A floor robot charges by standing on two sprung dock contacts. Design the contact that sits in its belly; each robot has two, so we need 600,000 a year.

Take the middle of the contact's place on the belly's outer face as datum, z up into the robot, in mm. The belly is a plastic cover 2.2 thick. It has a pocket 18.6 long in x, 16.4 wide in y and 0.5 deep, and two slots right through, 1.4 × 5.1, centred at x ±8.55.

Inside, the lead ends in a standard push-on receptacle for a 4.8 × 0.5 tab (DIN 46247). It comes down from above over the forward slot and grips 6.4 of the tab.

The contact carries 1.2 A at 20 V. It must stay put when the receptacle is pushed on and when the dock's springs press from below. Its face gets wet from mopped floors and is wiped by the dock's contacts several times a day.

The receptacle settles the thickness: 0.5 mm strip can be contact face and tab in one piece, with no joint between them. Brass C260 bends well and conducts well. At this volume it runs in a progressive die and is then nickel plated against damp and wear.

The face, 14 × 16 mm, lies flush in the pocket. Two legs 4.8 wide turn up through the slots with an inside radius of 0.6.

The forward leg is the tab. It ends at z 10.5, so 8.3 mm stands inside the cover, enough for the 6.4 that the receptacle grips. A 1.4 mm hole takes its detent. A square end could catch in the receptacle's mouth, so the tab's two corners are bevelled by 0.7 mm and the long edges of its tip are coined by 0.15 mm, as a lead-in. The tab's 2.4 mm² carries 1.2 A at 0.5 A/mm².

The other leg is stamped 5.6 high and folded over inside the cover after fitting. It then lies about 2.5 mm over the plastic beside its slot and clamps the 1.7 mm left above the pocket. No screw or rivet is needed, but a plate once fitted is not meant to come out again.

The fold alone does not keep the plate in place when the receptacle is pushed on. That takes tens of newtons, down on the forward leg, 14 mm beyond the fold's end. With only 2.5 mm of plastic to bear on, each newton there puts 6.6 N on the fold's end, 3.5 mm from its leg, or 23 N mm. Brass of 350 MPa and 4.8 × 0.5 mm folds open at 105 N mm, so at under 5 N. So the face lies on a flat block whenever a receptacle is pushed on, in the factory and in repair, and the block takes the push. The tab stands only 0.85 mm beyond the flat of the face, so even 80 N bends its root with 68 N mm, under the same 105. Afterwards the forward end carries only the light lead.

The part in build123d (millimetres):

```python
"""Charging plate. A contact face with two legs through the bottom cover: one is folded over to hold it, the other is the tab for the lead."""

from functools import cache
from math import pi
from build123d import *

CUT = Mode.SUBTRACT
BELLY = 10
BELLY_INSIDE = 12.2
PLATE = 16
PLATE_T = 0.5
PLATE_BEND = 0.6
TAB_W, TAB_H, TAB_HOLE, TAB_HOLE_Z, PLATE_LEG_H = 4.8, 10.5, 1.4, 6.9, 5.6  # a DIN 46244 tab, 4.8 x 0.5; the other leg as stamped
TAB_BEVEL, TAB_COIN = 0.7, 0.15  # at the corners of the tab's tip, and along its two long edges


def disc(d, at=(0, 0)):
    return Face(Wire.make_circle(d / 2, Plane((*at, 0))))


def outline(*points):
    face = Face(Wire.make_polygon([(*p, 0) for p in points]))
    return face if face.normal_at().Z > 0 else -face


def oblong(x0, x1, y0, y1, r=0):
    face = outline((x0, y0), (x1, y0), (x1, y1), (x0, y1))
    return face.fillet_2d(r, face.vertices()) if r else face


def rounded_at(solid, z, r):
    """The solid with its edges at that level rounded."""
    return solid.fillet(r, [edge for edge in solid.edges() if all(abs((edge @ f).Z - z) < 1e-4 for f in (0, 0.5, 1))])


def footed(solid, r):
    """An upright wall or post with a fillet round its root."""
    box = solid.bounding_box()
    floor = Solid.make_box(box.size.X + 20, box.size.Y + 20, 1, Plane(box.min - Vector(10, 10, 1)))
    standing = (floor + solid).solid()
    top = standing.faces().filter_by(Plane.XY).sort_by(Axis.Z)[1]
    return (standing.fillet(r, top.inner_wires()[0].edges()) - floor).solid()


def prisms(outlines, z0, z1, draft=0.0, on=Plane.XY, nose=0.0, foot=0.0):
    """Outlines drawn from z0 to z1 of a plane; with draft they narrow toward z1. nose rounds the edges at z1, foot fillets the root at z0."""
    way, solids = 1 if z1 > z0 else -1, []
    z0 -= way * foot / 20  # a root's fillet runs out just inside the floor
    for face in (f for shape in (outlines if isinstance(outlines, list) else [outlines]) for f in shape.faces()):
        solid = Solid.extrude(Pos(Z=z0) * face, (0, 0, z1 - z0))
        if draft:
            walls = [f for f in solid.faces() if f.bounding_box().size.Z > abs(z1 - z0) / 2]
            solid = solid.draft(walls, Plane((0, 0, z0), z_dir=(0, 0, way)), draft)
        if nose:
            solid = rounded_at(solid, z1, nose)
        if foot:
            solid = footed(solid, foot) if way > 0 else footed(solid.mirror(Plane.XY), foot).mirror(Plane.XY)
        solids.append(on.location * solid)
    return solids


def straight(outlines, z0, z1, mode=Mode.ADD, on=Plane.XY):
    add(prisms(outlines, z0, z1, 0, on), mode=mode)


SIDE_ON = Plane.XZ  # outlines in (x, z), drawn along -y
END_ON = Plane.YZ  # outlines in (y, z), drawn along +x


def across(outlines, y0, y1, mode=Mode.ADD):
    straight(outlines, -y0, -y1, mode, SIDE_ON)


def plate_half(way, height, top):
    """Half of the charging plate's section: a band that is bent round a slab of that height, and ends at top."""
    end = PLATE / 2 + PLATE_BEND
    band = oblong(-end - PLATE_T, end + PLATE_T, 0, height + PLATE_T, PLATE_BEND + PLATE_T) - oblong(-end, end, PLATE_T, height, PLATE_BEND)
    return band & oblong(0, way * PLATE, -1, top)


@cache
def plate_blank(folded=False):
    half, cover = PLATE / 2, BELLY_INSIDE - BELLY
    fold = PLATE_LEG_H - cover + PLATE_BEND - pi / 2 * (PLATE_BEND + PLATE_T / 2)
    leg = plate_half(-1, cover, TAB_H) - oblong(fold - half, 1, 1, TAB_H) if folded else plate_half(-1, 2 * TAB_H, PLATE_LEG_H)
    with BuildPart() as plate:
        across([plate_half(1, 2 * TAB_H, TAB_H), leg], -TAB_W / 2, TAB_W / 2)
        straight(oblong(1 - half, half - 1, -half, half, 1), 0, PLATE_T)
        straight(disc(TAB_HOLE, (0, TAB_HOLE_Z)), half, PLATE, CUT, END_ON)
        # The tip's lead-in for the receptacle
        chamfer(plate.edges().group_by(Axis.Z)[-1].filter_by(Axis.X), TAB_BEVEL)
        chamfer(plate.edges().group_by(Axis.Z)[-1].filter_by(Axis.Y), TAB_COIN)
    return plate.part


result = plate_blank(folded=True)  # its face lies on a flat block while the receptacle is pushed on
```
